Where a side cover and an end cover of a warehouse robot meet, a post must hold both of them to the frame. Heights are from the top of the floor plate it stands on. The covers' inner faces lie in one plane, and each has M4 screws at 36 and 121 mm, 9.5 mm to its side of the joint. A horizontal shelf, from 112 to 125 mm, ends 58 mm behind that plane and can brace the post. The side cover's lower flange, from 15 to 17 mm high, reaches 16 mm in from the plane and must pass. The floor plate ends 15 mm behind the plane; a rubber touch edge runs along its edge, up to 14 mm high, and must pass too. A ledge at 140 mm limits the height. The load is a few kilograms of sheet and light knocks, indoors. We need 1,200 a year.

The post has to offer four threads in one flat face and reach back to the shelf. A channel folded from 4.8 mm mild steel does both. Its 72 mm web lies against the covers, and its two flanges run back 58 mm to the shelf's edge, where they are welded, as is the foot on the floor plate. So it is held at two heights and can't lean.

The plate is thick enough to tap M4 directly, with nearly seven turns of thread, and needs no nuts behind it. The inside bend radius is 6 mm. The post is 134 mm high, which leaves 11 mm of metal over the upper threads and 6 mm under the ledge.

The lower front corner is cut away 19 mm deep and 22 mm high. The side cover's flange passes there with 3 mm to spare behind it and 5 mm above. The touch edge passes below the flange, with 4 mm behind it.

CAD program (build123d, mm):

```python
"""Skirt post, drawn at its height and distance from the middle of the robot.
z = 0 is the ground, and the floor plate's top is at z = 37.94. The covers' inner faces are at y = -440.1, their joint at x = 0."""

from build123d import *

GA14 = 1.9
PL5 = 4.76
PL8 = 7.94
WALL_R = 6
SKIN_Y = 442
FLOOR_Z = 30
FLOOR_TOP = FLOOR_Z + PL8
SKIRT_Z = 53
RETURN = 18  # flange that stiffens the free edge of a side cover
JOINT_SCREW = 9.5
SKIRT_SCREW_Z = (74, 159)
SHELF_Y = 382
POST_HALF = 36
SKIRT_POST_TOP = 172


def folded(points, t, r):
    """Section of a bent sheet: one face runs through the points, the metal lies to their left."""
    face = [Vector(*p) for p in points]
    ways = [(b - a).normalized() for a, b in zip(face, face[1:])]
    left = [Vector(-w.Y, w.X) for w in ways]
    back = [p + (m + n) * (t / (1 + m.dot(n))) for p, m, n in zip(face, left[:1] + left, left + left[-1:])]
    with BuildSketch() as section:
        with BuildLine():
            Polyline(*face, *back[::-1], close=True)
        make_face()
        for p, q, a, b in zip(face[1:], back[1:], ways, ways[1:]):
            for corner, radius in zip((p, q), (r + t, r) if a.cross(b).Z > 0 else (r, r + t)):
                fillet(section.vertices().sort_by_distance(corner)[0], radius)
    return section.sketch


def holes(points, d, mode=Mode.SUBTRACT):
    with Locations(*points):
        Circle(d / 2, mode=mode)


def side_plane(y):
    """Sketch plane along the robot at -y: x and z as in the robot; it extrudes outward."""
    return Plane.XZ.offset(y)


def block(x, y, z, mode=Mode.ADD):
    """A box between the two values given for each axis."""
    with Locations((sum(x) / 2, sum(y) / 2, sum(z) / 2)):
        Box(abs(x[1] - x[0]), abs(y[1] - y[0]), abs(z[1] - z[0]), mode=mode)


face = -(SKIN_Y - GA14)
with BuildPart() as post:
    extrude(Plane.XY.offset(FLOOR_TOP) * folded([(-POST_HALF, -SHELF_Y), (-POST_HALF, face), (POST_HALF, face), (POST_HALF, -SHELF_Y)], PL5, WALL_R), SKIRT_POST_TOP - FLOOR_TOP, dir=(0, 0, 1))
    with BuildSketch(side_plane(-face)):
        holes([(s * JOINT_SCREW, z) for s in (-1, 1) for z in SKIRT_SCREW_Z], 4, Mode.ADD)
    extrude(amount=-PL5, mode=Mode.SUBTRACT)
    block((-POST_HALF, POST_HALF), (face, RETURN + 3 - SKIN_Y), (FLOOR_TOP, SKIRT_Z + 7), Mode.SUBTRACT)  # the side cover's flange and the touch edge pass under the web

result = post.part
```
